A robot's head nods on a servo, and this part holds that servo from both sides. Datum: the nodding axis, at the middle of the servo's 40.5 mm thickness.

- Driven side: a horn 20 mm across, with its face and shim 25.55 mm from the middle. Four M2.5 threads on a 13 mm circle, 6 mm eye.
- Free side: a flanged bearing 8 mm outside, whose flange must rest 26.55 mm from the middle.
- The case is 34.6 mm wide. It nods ±25°, and its lower corners then reach 19.3 mm below the axis.
- Below: a flat bracket with the same four-hole pattern, bolted up into a threaded disc 4 mm thick that lies on this part.
- A rubber buffer, 34.6 x 8 x 4 mm, is glued inside the driven side, 12.5 to 20.5 mm below the axis.
- Torque: up to 4.7 N m.
- 2 a year.

Holding the servo on one side only would load its shaft with the head's weight, so the part is a U with a cheek on each side. It is folded from 2.5 mm 5052 sheet.

The cheeks' outsides are 28.05 and 26.55 mm from the middle. They are unequal because horn and bearing stand off the case by different amounts. The 7.99 mm bearing seat is reamed after folding, so that it lines up with the horn's holes.

The web's underside lies 34 mm below the axis. Less than 19.3 + 4 + 2.5 = 25.8 mm would let the servo's corners hit the threaded disc, and 34 mm leaves 8 mm free.

Both cheeks are 34.6 mm wide, like the servo and the buffer, with 10 mm corner radii at their ends. At 4.7 N m the driven cheek, weakened by its screw holes, sees about 10 MPa. The web has more to bear: between that cheek and the threaded disc the same torque twists it, with 3 x 4700 / (34.6 x 2.5²) = 65 MPa in shear. 5052 in temper H32 yields at about 110 MPa in shear, so the web holds.

CAD program (build123d, mm):

```python
"""Neck yoke. The origin is the brief's datum: z runs along the nodding axis, with the driven cheek at +z, and +y points down to the web."""

import math
from build123d import *

THICK = 2
STRONG = 2.5
SHIM = 0.3                                  # between the horn and this part, picked from 0.1 to 0.5 to fill the gap
FREE25 = 2.8
SERVO_W = 34.6
SERVO_H = 40.5
SERVO_BOSS = 1.3
HORN_TOP = 5
HORN_CIRCLE = 13
HORN_EYE = 6
HORN_HOLES = [(HORN_CIRCLE / 2 * math.cos(math.radians(a)), HORN_CIRCLE / 2 * math.sin(math.radians(a))) for a in (45, 135, 225, 315)]
PIVOT_OD = 8
PIVOT_W = 3
PIVOT_FLANGE = 0.6
PIVOT_SEAT = PIVOT_OD - 0.01                # reamed N7 for the bearing
RUN_GAP = HORN_TOP - THICK                  # with THICK: from the boss on the servo's back to the bearing's flange
BUSH_COLLAR = RUN_GAP + THICK + PIVOT_FLANGE - PIVOT_W
NECK_YOKE = 34
YOKE_NOSE = 10
YOKE_HORN = SERVO_H / 2 + HORN_TOP + SHIM + STRONG      # from the servo's middle to the outsides of a yoke's cheeks
YOKE_IDLER = SERVO_H / 2 + SERVO_BOSS + BUSH_COLLAR + PIVOT_W - PIVOT_FLANGE
FRONT = Plane.XZ                            # sketch x, y are x, z
SIDE = Plane.YZ                             # sketch x, y are y, z
THROUGH = 400


def rounded(*corners):
    """An outline through (x, y) or (x, y, radius)."""
    with BuildSketch() as outline:
        points = [c[:2] for c in corners]
        turn = sum(a[0] * b[1] - a[1] * b[0] for a, b in zip(points, points[1:] + points[:1]))
        Polygon(*(points if turn > 0 else points[::-1]), align=None)
        for x, y, radius in (c for c in corners if len(c) == 3):
            fillet(outline.vertices().sort_by_distance((x, y, 0))[0], radius)
    return outline.sketch


def both_sides(*corners):
    """A symmetric outline from the corners of its +x half."""
    return rounded(*corners, *[(-c[0], *c[1:]) for c in corners[::-1] if c[0]])


def folded(points, t, radius=None):
    """The section of a sheet that lies to the left of the line through these points, bent at each corner."""
    radius, line = radius or t, [Vector(*p) for p in points]
    ways = [(b - a).normalized() for a, b in zip(line, line[1:])]
    left = [Vector(-w.Y, w.X) for w in ways]
    near, far = [points[0]], [tuple(line[0] + left[0] * t)[:2]]
    for k in range(1, len(line) - 1):
        inward = ways[k - 1].cross(ways[k]).Z > 0
        mitre = (left[k - 1] + left[k]) * (t / (1 + left[k - 1].dot(left[k])))
        near.append((*points[k], radius + t * inward))
        far.append((*tuple(line[k] + mitre)[:2], radius + t * (not inward)))
    return rounded(*near, points[-1], tuple(line[-1] + left[-1] * t)[:2], *far[::-1])


def holes(d, spots):
    with BuildSketch() as pattern:
        with Locations(*spots):
            Circle(d / 2)
    return pattern.sketch


def horn_pattern():
    return holes(FREE25, HORN_HOLES) + holes(HORN_EYE, [(0, 0)])


def cut(sketch, depth=None):
    """Cuts a sketch right through the piece, or so deep along its normal."""
    start = sketch if depth else Pos(sketch.faces()[0].normal_at() * -THROUGH) * sketch
    extrude(start, amount=depth or 2 * THROUGH, mode=Mode.SUBTRACT)


def trim(sketch):
    """Keeps what lies inside an outline."""
    extrude(sketch, amount=THROUGH, both=True, mode=Mode.INTERSECT)


leg = NECK_YOKE

with BuildPart() as p:
    extrude(SIDE * folded([(-YOKE_NOSE, -YOKE_IDLER), (leg, -YOKE_IDLER), (leg, YOKE_HORN), (-YOKE_NOSE, YOKE_HORN)], STRONG), amount=SERVO_W / 2, both=True)
    trim(both_sides((SERVO_W / 2, leg), (SERVO_W / 2, -YOKE_NOSE, YOKE_NOSE)))
    cut(horn_pattern(), YOKE_HORN)
    cut(holes(PIVOT_SEAT, [(0, 0)]), -YOKE_IDLER)
    cut(FRONT * horn_pattern(), -leg)

result = p.part
```
